The drone's pack is a two-part case whose rear end forms the aircraft's tail. You have the upper half; 200,000 a year. Datum: split plane, centreline, front of the case.

- Cell: 25 mm wide, from 3.5 to 40.5 back, top 0.8 up. It may swell slightly.
- Terminals: two upright plates 7.2 mm wide, centred 8 mm each side of the centreline, from 1 to 1.8 back, tops 1.7 up.
- Rails and their mouth: 28.4 mm wide inside at the narrowest, ceiling 3.1 up.
- Tail recess: half an ellipse, 20.6 mm half width and 14.1 mm deep at the split, centred 60 back. Its wall leans outward by 0.6° as it rises. The body's top there falls from 14 up at 46 back to 1.6 up at 64.5.
- Lower half: 1.5 mm holes at (±10, 55), 4 mm deep. Its rim is open at the front for the terminals, from 4.9 to 11.1 mm each side of the centreline, and on the left for the charging socket, from 42.3 to 48.5 back. The socket's top lies 0.05 mm below the split.
- Catch: a column 8.2 x 2.6 mm at its top, 49.3 back, slides down 1.6 mm. Its 6 mm wide barb, 41 to 44.5 back, rises to 4.1. A hard stop pulls the barb forward with 8 N.

The closed case must not open in a child's hands.

The lid has two jobs: a flat cover in the rails, and the tail's visible skin. One ABS moulding does both and matches the airframe. ABS also welds, so the case closes for good without screws. A flat rim, though, has nothing to start an ultrasonic weld, so the joint could be weak and open. The middle of the lid's rim therefore carries a ridge 0.3 mm high and 0.6 mm wide, left out over the openings in the lower half's rim. Its section of 0.09 mm² melts into a film at most 0.09 mm thick over the 1 mm rim.

The flat part is 28 mm wide and 2.9 mm high, 0.2 mm under the rails' ceiling, or 0.11 mm if the whole film stays in the joint. Its roof is 1.1 mm thick, which leaves 1.0 mm above the cell for swelling. The tail part follows the body's surface and stands 0.2 mm inside the recess at the split. Both walls have 0.6° of draft, so the gap widens to 0.5 mm at the top, 14 mm up.

Two 1.4 mm pins and a tongue at the front line the halves up for welding.

A block inside the tail guides the catch's column with 0.15 mm of room each side. It reaches down to 4 mm above the split ahead of the column, but only to 8 mm behind it. A long guide behind would take the thrust of insertion and could jam the catch. A window in the roof lets the barb through.

CAD program (build123d, mm):

```python
"""Battery lid. The split plane is at z = 19 and the front of the case at y = -22; back is +y."""

import functools
import math
from build123d import *

SEAM = 19  # height of the split plane
WALL = 1.05
DRAFT = 1  # of ribs, bosses and plain walls
LEAN = math.tan(math.radians(DRAFT))
UP, DOWN = 1, -1
HULL = [(-42, 17, (37.8, 1.65), (4.5, 1.55)), (-31, 21.7, (37.8, 1.62), (4.9, 1.55)), (-20, 25.8, (37.7, 1.6), (5.6, 1.65)),
        (-9, 28.2, (37.3, 1.62), (6.6, 1.9)), (3, 29, (36.6, 1.62), (7.2, 2.1)), (15, 28.6, (35.1, 1.6), (7.5, 2.2)),
        (24, 26.8, (33, 1.6), (8.1, 2.2)), (31.5, 23.4, (29.9, 1.65), (9.6, 2.2)), (37, 17.6, (26.4, 1.8), (12, 2.1)),
        (40.8, 10.3, (23.2, 1.9), (15.1, 2)), (42.5, 3.5, (20.6, 2), (17.5, 2))]
NOTCH_Y, NOTCH_HALF, NOTCH_DEPTH, NOTCH_GAP = 38, 20.5, 14, 0.1
PLAY = 0.1
GLUE = 0.1
CONTACT_X = 8
CONTACT_W = 4
CASE_X = 14
CASE_FRONT = -22
CASE_Z = (11.8, 21.9)
CASE_WALL = 1
LID_T = 1.1
CASE_CHAMFER = 0.5
KEY_X, KEY_W, KEY_H = 5, 1.1, 0.9  # a rib under the case passes a notch in the sill; upside down it meets the lintel
CELL, CELL_FRONT = (25, 37, 7), -18.5
TERMINAL = (7.2, 7.9, 0.8)
TERMINAL_WINDOW = 6
CHARGE_Y = 23.4
CHARGE_SOCKET = (5.9, 4.5, 6)
CASE_PINS = [(-10, 33), (10, 33)]
CATCH_Y, CATCH_PAD, CATCH_TOP, CATCH_TRAVEL = 27.3, (8.2, 2.6), 33.9, 1.6
CATCH_ARM, CATCH_W = 18, 6
GUIDE_FRONT, GUIDE_REAR = 23, 27  # the catch's guide reaches down to these heights; it is short behind, so that the barb's back takes the ramp's thrust
BARB = [(19, 21.8), (22, 23.1), (22.5, 23.1)]  # its lead-in and its top
SPRING_D = 3.2
SPRING_SEAT = 10.5
RIDGE_H, RIDGE_ROOT = 0.3, 0.05  # the weld's ridge is twice as wide as it is high; its root lies this deep in the rim


def arch(x, half, rise, fullness):
    """A section across X: a superellipse that stands on the seam and leaves it with draft."""
    points = []
    for k in range(13):
        c, s = math.cos(math.pi * k / 12), math.sin(math.pi * k / 12)
        r = (abs(c) ** fullness + abs(s) ** fullness) ** (-1 / fullness)
        points.append(Vector(x, (half - 2 * LEAN * abs(rise) * r * s) * r * c, SEAM + rise * r * s))
    lean, step = 0.04 + max(2 - fullness, 0) / 3, (points[1] - points[0]).length
    ways = [Vector(0, -lean * abs(rise), way * rise).normalized() * step for way in (1, -1)]
    return Wire([Edge.make_spline(points, ways, parameters=list(range(13)), scale=False), Edge.make_line(points[-1], points[0])])


def limb(rows, side, wall, crest):
    """A loft along X on one side of the seam, drawn in by wall at its flanks and by crest at its middle."""
    rows = [(x, half, abs((top if side == UP else bottom)[0] - SEAM), (top if side == UP else bottom)[1]) for x, half, top, bottom in rows]
    sections = []
    for k, (x, half, rise, fullness) in enumerate(rows):
        a, b = rows[max(k - 1, 0)], rows[min(k + 1, len(rows) - 1)]
        widening, rising = ((b[i] - a[i]) / (b[0] - a[0]) for i in (1, 2))
        shift = wall * rising / math.hypot(1, rising)
        sections.append(arch(x + shift, half + widening * shift - wall * math.hypot(1, widening), side * (rise - crest / math.hypot(1, rising)), fullness))
    return Solid.make_loft(sections)


def post(d, root, tip, draft=DRAFT):
    """A round post or core pin on the z axis, d across at its tip and wider toward its root."""
    wide = d / 2 + abs(tip - root) * math.tan(math.radians(draft))
    plane = Plane((0, 0, root), x_dir=(1, 0, 0), z_dir=(0, 0, tip - root))
    return Solid.make_cone(wide, d / 2, abs(tip - root), plane) if draft else Solid.make_cylinder(d / 2, abs(tip - root), plane)


def slab(x0, x1, y0, y1, root, tip, draft=DRAFT):
    """A rib, pad or pocket with these sides at its tip, wider toward its root."""
    grow = abs(tip - root) * math.tan(math.radians(draft))
    if not draft:
        return Solid.make_box(x1 - x0, y1 - y0, abs(tip - root), Plane((x0, y0, min(root, tip))))
    rings = [[Vector(v) for v in ((x0 - g, y0 - g, z), (x1 + g, y0 - g, z), (x1 + g, y1 + g, z), (x0 - g, y1 + g, z))] for g, z in ((grow, root), (0, tip))]
    sides = [(rings[0][k - 1], rings[0][k], rings[1][k], rings[1][k - 1]) for k in range(4)]
    return Solid(Shell([Face(Wire.make_polygon(corners)) for corners in (*rings, *sides)]))


def pin(d, root, tip, size=0.2):
    """A straight spigot or peg with a chamfered tip."""
    shoulder = tip + math.copysign(size, root - tip)
    return post(d, root, shoulder, 0).fuse(post(d - 2 * size, shoulder, tip, 45))


def notch(side, grow, slope):
    """The tail notch on one side of the seam, larger by grow, opening away from the seam by slope."""
    rims = [Wire([Edge.make_ellipse(NOTCH_HALF + g, NOTCH_DEPTH + g, Plane((0, NOTCH_Y, SEAM + side * h)))]) for h in (-1, 19) for g in [grow + h * slope]]
    return Solid.make_loft(rims, ruled=True)


def both_sides(shape):
    return [shape, shape.mirror(Plane.YZ)]


@functools.cache
def hull(side, wall):
    return limb(HULL, side, wall, wall).rotate(Axis.Z, 90)


def at(places, *shapes):
    return [(p if isinstance(p, Location) else Pos(*p)) * s for p in places for s in shapes]


def case_box(side, inset):
    """The battery case's straight part on one side of the seam; outside, its nose is chamfered."""
    box = slab(inset - CASE_X, CASE_X - inset, CASE_FRONT + inset, 30, SEAM, CASE_Z[1] - inset * LID_T / CASE_WALL if side == UP else CASE_Z[0] + inset, 0.6)
    nose = [e for e in box.faces().sort_by(Axis.Y)[0].edges() if abs(e.center().Z - SEAM) > 0.1]
    return box if inset else box.chamfer(CASE_CHAMFER, None, nose)


def hollow(outside, inside):
    """The wall between a half body and the room in it, closed by their rim on the seam."""
    on_seam = lambda face: all(abs(v.Z - SEAM) < 1e-3 for v in (*face.vertices(), face.center()))
    lid, opening = ([f for f in body.faces() if on_seam(f)] for body in (outside, inside))
    skins = [f for body in (outside, inside) for f in body.faces() if not on_seam(f)]
    return Solid(Shell([*skins, *Compound(lid).cut(*opening).faces()]))


@functools.cache
def case_form(side, wall):
    head = hull(side, wall) & notch(side, -NOTCH_GAP - wall, -0.6 * LEAN)
    key = [slab(KEY_X - KEY_W / 2, KEY_X + KEY_W / 2, CASE_FRONT + 1, 26, CASE_Z[0] + 0.5, CASE_Z[0] - KEY_H)] if side == DOWN and not wall else []
    return head.fuse(case_box(side, CASE_WALL * wall / WALL), *key).clean()


def catch_column(grow, bottom, top):
    w, t = CATCH_PAD
    with BuildPart() as column:
        for z in (bottom, top):
            with BuildSketch(Plane.XY.offset(z)):
                spread = 2 * (grow + (CATCH_TOP - z) * 0.55 * LEAN)
                with Locations((0, CATCH_Y)):
                    RectangleRounded(w + spread, t + spread, 0.9 + spread / 2)
        loft(ruled=True)
    return column.part


def ridge(path):
    """A ridge of triangular section under the rim, mitred at each point of its path."""
    path, sections = [Vector(x, y, SEAM) for x, y in path], []
    for k, spot in enumerate(path):
        before, after = ((path[j + 1] - path[j]).normalized() for j in (max(k - 1, 0), min(k, len(path) - 2)))
        out = (before + after).rotate(Axis.Z, 90) * ((RIDGE_H + RIDGE_ROOT) / (1 + before.dot(after)))
        root = spot + Vector(0, 0, RIDGE_ROOT)
        sections.append((root - out, spot - Vector(0, 0, RIDGE_H), root + out))
    sides = [(a[k - 1], a[k], b[k], b[k - 1]) for a, b in zip(sections, sections[1:]) for k in range(3)]
    return Solid(Shell([Face(Wire.make_polygon(corners)) for corners in (sections[0], sections[-1], *sides)]))


def weld_ridges():
    """The ridge that starts the ultrasonic weld, in three lengths along the middle of the rim; it is left out over the lower half's openings."""
    x, front, inset = CASE_X - CASE_WALL / 2, CASE_FRONT + CASE_WALL / 2, NOTCH_GAP + WALL / 2
    half, depth = NOTCH_HALF - inset, NOTCH_DEPTH - inset
    head = hull(UP, WALL / 2) & notch(UP, -inset, -0.6 * LEAN)
    skin = max((e for e in head.edges() if abs(e.center().Z - SEAM) < 0.1), key=lambda e: e.center().X + e.center().Y)  # the tail's left flank
    tail = sorted([((skin @ (k / 12)).X, (skin @ (k / 12)).Y) for k in range(13)], reverse=True)
    start, end = math.acos(x / half), math.acos(tail[0][0] / half)
    recess = [(half * math.cos(a), NOTCH_Y - depth * math.sin(a)) for k in range(6) for a in [start + (end - start) * k / 6]]
    nose = [(x, front + 0.3), (x - 0.3, front), (CONTACT_X + TERMINAL_WINDOW / 2 + 0.3, front)]  # follows the chamfered corner
    left, socket, middle = recess + tail, CHARGE_SOCKET[0] / 2 + 0.3, CONTACT_X - TERMINAL_WINDOW / 2 - 0.3
    return [ridge([(-middle, front), (middle, front)]), ridge([(x, CHARGE_Y - socket), *nose]),
            ridge([(x, CHARGE_Y + socket), *left, *[(-u, v) for u, v in left[::-1] + nose]])]


@functools.cache
def case_features(side):
    """Ribs and bosses in the room; pins and the weld's ridge past the seam; cuts from inside; cuts from outside."""
    wall_y, width, thick = CASE_FRONT + CASE_WALL, TERMINAL[0], TERMINAL[2]
    if side == UP:
        guide = slab(-5.4, 5.4, NOTCH_Y - NOTCH_DEPTH + 0.6, CATCH_Y + 2.5, 34, GUIDE_FRONT, 0.6) - slab(-6, 6, CATCH_Y, CATCH_Y + 3, SEAM, GUIDE_REAR, 0.6)
        inside = [*at(CASE_PINS, post(2.6, 32, SEAM)), guide, slab(-1.6, 1.6, wall_y - 0.5, wall_y + 1, CASE_Z[1], SEAM, 0)]
        proud = [*at(CASE_PINS, pin(1.4, SEAM + 0.5, SEAM - 1.6)), slab(-1.6, 1.6, wall_y + 0.05, wall_y + 1, SEAM + 0.5, SEAM - 1.2, 0), *weld_ridges()]
        barb_hole = slab(-CATCH_W / 2 - 0.2, CATCH_W / 2 + 0.2, BARB[0][0] - 0.2, BARB[-1][0] + 0.15, SEAM + 1, CASE_Z[1] + 0.5, 0)
        return inside, proud, [catch_column(0.15, SEAM, CATCH_TOP), barb_hole], []
    # Each terminal drops into two L-shaped ribs behind its window.
    edge, back, top = width / 2 + 0.15, wall_y + thick + 0.1, SEAM - 1.5
    ribs = [slab(*sorted((CONTACT_X + s * a, CONTACT_X + s * (edge + t))), y, back + 1, CASE_Z[0], top, 0.6)
            for s, t in ((-1, 0.9), (1, 1.5)) for a, y in ((edge, wall_y - 0.5), (CONTACT_W / 2 + 0.4, back))]
    # The charging socket lies on a rib, between two cheeks, and is backed by two posts either side of its tails.
    w, h, depth = CHARGE_SOCKET
    y0, y1, x0, bed = CHARGE_Y - (w + GLUE) / 2, CHARGE_Y + (w + GLUE) / 2, CASE_X - depth, SEAM - h - GLUE
    cradle = [slab(x0 - 1, CASE_X - 0.5, *ys, 8, top, 0.6) for ys in ((y0 - 0.95, y0 - 0.05), (y1 + 0.05, y1 + 0.95))]
    cradle += [slab(x0 - 1, x0 - 0.05, *ys, 8, top, 0.6) for ys in ((y0 - 0.5, y0 + 1.2), (y1 - 1.2, y1 + 0.5))]
    cradle += [slab(x0 - 0.5, CASE_X - 0.5, CHARGE_Y - 0.6, CHARGE_Y + 0.6, 8, bed, 0.6)]
    inside = [*at(CASE_PINS, post(3.3, 8, SEAM)), *[s for rib in ribs for s in both_sides(rib)], *cradle, Pos(0, CATCH_Y) * post(SPRING_D + 2.2, 7, CATCH_ARM - CATCH_TRAVEL, 0.6),
              slab(-5.5, 5.5, CELL_FRONT + CELL[1] + 0.5, CELL_FRONT + CELL[1] + 1.4, CASE_Z[0], CATCH_ARM - CATCH_TRAVEL - 0.5)]
    windows = both_sides(slab(CONTACT_X - TERMINAL_WINDOW / 2, CONTACT_X + TERMINAL_WINDOW / 2, CASE_FRONT - 1, wall_y + 0.2, SEAM + 1, CASE_Z[0] + CASE_WALL + 0.5))
    windows += [slab(CASE_X - CASE_WALL - 0.3, CASE_X + 1, y0, y1, SEAM + 1, bed, 0.6)]
    return inside, [], [*at(CASE_PINS, post(1.4 + PLAY, SEAM + 1, SEAM - 4, 0)), Pos(0, CATCH_Y) * post(SPRING_D + 0.3, SEAM, SPRING_SEAT, 0.6), *windows], []


@functools.cache
def case_room(side):
    return case_form(side, WALL).cut(*case_features(side)[0])


side = UP

_, proud, from_inside, _ = case_features(side)
with BuildPart() as half:
    add(hollow(case_form(side, 0), case_room(side)))
    if proud:
        add(proud)
    add(from_inside, mode=Mode.SUBTRACT)

result = half.part
```
